This wall divides a recirculated acid bath from its pump sump. Liquid enters the bath near the floor, rises past the wafers and spills over the wall into the sump, as evenly as possible across the width.

The bath is a polypropylene trough, 334 mm wide inside, with a 12 mm radius along both lower edges. Use the middle of its floor as datum. Liquid should begin to spill at 258 mm. A feed pipe of 20 mm outside diameter crosses the wall 124 mm toward the front, its axis 18 mm up. The only drain is on the bath's side, and it has to empty the sump as well.

15 L/min circulates. The worst load comes with the bath full and the sump pumped dry: 258 mm of liquid on one side, or 2.5 kPa at the foot. The liquid is HF or HCl at 15 to 40 °C, and no metal may touch it. Yearly need: 20.

An even spill is the hard part. Over a straight 334 mm edge 15 L/min is only about 5.5 mm deep, so a slight tilt would send most of it to one end. Twelve scallops, 16 mm in diameter and 25 mm apart, gather most of the flow into deeper streams that react less to tilt. They are cut 6 mm into a plate 264 mm high, so their lowest points lie at 258 mm.

The plate is 10 mm polypropylene, routed with all its cut-outs in one set-up and welded into the trough. It is 333.8 mm wide, with lower corners of 12 mm radius to follow the bends.

A half-round notch of 5 mm radius at the middle of the foot lets the sump drain with the bath. With a 50 mm difference in level it leaks back about 1.4 L/min, a tenth of the flow. The feed pipe passes a 20.4 mm hole.

With the sump dry, a strip at the foot spanning wall to wall would see 0.0025 x 334² / 8 = 35 N·mm per mm, or 2.1 MPa.

CAD program (build123d, mm):

```python
"""Left weir, drawn lying flat: from the middle of the bath's floor x runs toward the rear and y runs up; z is the thickness."""

import math
from typing import NamedTuple
from build123d import *

class Area(NamedTuple):
    """A rectangle: (x, y) on a level piece, (x, z) on one that faces forward, (y, z) on one that faces sideways."""
    u0: float
    u1: float
    v0: float
    v1: float
    w = property(lambda a: a.u1 - a.u0)
    h = property(lambda a: a.v1 - a.v0)
    u = property(lambda a: (a.u0 + a.u1) / 2)
    v = property(lambda a: (a.v0 + a.v1) / 2)

    def grown(self, du, dv=None):
        dv = du if dv is None else dv
        return Area(self.u0 - du, self.u1 + du, self.v0 - dv, self.v1 + dv)

    def rim(self, across, up):
        """Evenly spaced places round the edge."""
        return [(self.u0 + self.w * i / (across - 1), self.v0 + self.h * k / (up - 1))
                for i in range(across) for k in range(up) if i in (0, across - 1) or k in (0, up - 1)]

    def spaced(self, pitch):
        """Places round the edge, that far apart at most."""
        return self.rim(math.ceil(self.w / pitch) + 1, math.ceil(self.h / pitch) + 1)


def row(middle, pitch, count):
    return [middle + pitch * (k - (count - 1) / 2) for k in range(count)]


def grid(us, vs):
    return [(u, v) for u in us for v in vs]


HOT_BEND = 12
WALL = 10
LEFT_OPENING = Area(-757, -47, 498, 852)
BATH_BOTTOM, BATH_RIM, WEIR_Z = 582, 882, 850
SCALLOP_D, SCALLOP_DEPTH, SCALLOP_PITCH = 16, 6, 25  # in the weirs' crests
WEIR_NOTCH = 10  # at a weir's foot, lets the sump drain with the bath
PUMP_Z = BATH_RIM + WALL
PUMP_AT, PUMP_TURN = [(-694, 735), (336, 785)], [-90, 180]
FILTER_OFFSET = (184, 22)
PUMPS = [Pos(*at, PUMP_Z) * Rot(0, 0, turn) for at, turn in zip(PUMP_AT, PUMP_TURN)]
FILTERS = [pump * Pos(*FILTER_OFFSET) for pump in PUMPS]
FILTER_AT = [tuple(f.position)[:2] for f in FILTERS]
SPARGER_Z = 610
PIPE_D = 20


def patch(area, r=0, mode=Mode.ADD):
    """A rectangle with corners of r; a slot where r is half its height."""
    with Locations((area.u, area.v)):
        if 2 * r >= area.h:
            SlotOverall(area.w, area.h, mode=mode)
        elif r:
            RectangleRounded(area.w, area.h, r, mode=mode)
        else:
            Rectangle(area.w, area.h, mode=mode)


def drill(d, places, z0, z1):
    with Locations(*[(u, v, (z0 + z1) / 2) for u, v in places]):
        Cylinder(d / 2, z1 - z0, mode=Mode.SUBTRACT)


def trough(width, height, r, x0, x1, on=Plane.YZ, mode=Mode.ADD):
    """A section with two round lower corners."""
    with BuildSketch(on.offset(x0)) as section:
        patch(Area(-width / 2, width / 2, 0, height))
        fillet(section.vertices().sort_by(Axis.Y)[:2], r)
    extrude(section.sketch, x1 - x0, mode=mode)


def scallops(width, crest, t):
    """Even out the overflow along a weir."""
    drill(SCALLOP_D, grid(row(0, SCALLOP_PITCH, int(width / SCALLOP_PITCH) - 1), [crest + SCALLOP_D / 2]), 0, t)


width = LEFT_OPENING.h - 2 * WALL
sparger = FILTER_AT[0][1] - LEFT_OPENING.v

floor = BATH_BOTTOM + WALL
with BuildPart() as part:
    trough(width - 0.2, WEIR_Z + SCALLOP_DEPTH - floor, HOT_BEND, 0, WALL, Plane.XY)
    scallops(width, WEIR_Z - floor, WALL)
    drill(PIPE_D + 0.4, [(sparger, SPARGER_Z - floor)], 0, WALL)
    drill(WEIR_NOTCH, [(0, 0)], 0, WALL)

result = part.part
```
